Fifteen of these sit on each toy controller, so we need 300,000 a year. It is the contact that takes a lead's plug.

Datum: the top of the circuit board. The board is 1.6 mm thick with a plated hole of 2 mm for each contact, and the closest contacts are 7.5 mm apart. A clear lid above has a 4.4 mm hole in line, with its outer face 9 mm up. The contact should end level with that face.

The plug is of the 2.5 mm size. Its pin is 6 mm long and 2.35 mm across; only the slit tip measures 2.55 mm and springs against the bore. It pulls out with about 8 N and carries up to 1 A. Children plug at an angle, so the contact must stand firmly on the board.

At 300,000 a year, a round part like this should be formed rather than cut. It is cold headed from brass wire: the tail is extruded forward, then the bore backward. Brass conducts well, solders well and flows into such a cup.

The body is 3.6 mm across and 9 mm high, level with the lid. It clears the lid's hole by 0.4 mm all round, so a misplaced contact doesn't jam the lid. The bore is 2.5 mm wide and 6.2 mm deep, which lets the 6 mm pin go home. A 0.2 mm chamfer leads the pin in.

The tail is 1.8 mm across for the 2 mm hole and 2.4 mm long, so 0.8 mm stands out below for the solder. The shoulder around it rests on the board and takes the plug's push, while the solder takes the 8 N pull. Tilt loads both: the contact levers over the shoulder's edge, 1.8 mm from its middle, and the solder holds it down. A child pushes on the plug, whose sleeve stands 11.5 mm above the lid. A push of 10 N sideways at its top, 20.5 mm above the board, pulls on the solder with 10 × 20.5 / 1.8 = 114 N. Over the 9 mm² of tail inside the board that is 13 MPa, and solder bears over 20 MPa for a moment.

CAD program (OpenSCAD, mm):

```openscad
// Board socket.

$fn = 96;

RUN = 0.2;
PLUG_PIN_D = 2.5;
PLUG_PIN_L = 6;
BOARD_SOCKET_D = 3.6;
SOCKET_TAIL = [1.8, 2.4];
TRAY_H = 13.5;
LID_T = 1.5;
BOARD_TOP = 6;

module board_socket_profile() {
    r = BOARD_SOCKET_D / 2;
    bore = PLUG_PIN_D / 2;
    tail = SOCKET_TAIL[0] / 2;
    top = TRAY_H + LID_T - BOARD_TOP;
    floor_z = top - PLUG_PIN_L - RUN;

    polygon([
        [0, -SOCKET_TAIL[1]],
        [tail - RUN, -SOCKET_TAIL[1]],
        [tail, RUN - SOCKET_TAIL[1]],
        [tail, 0],
        [r, 0],
        [r, top],
        [bore + RUN, top],
        [bore, top - RUN],
        [bore, floor_z],
        [0, floor_z]
    ]);
}

rotate_extrude() board_socket_profile();
```
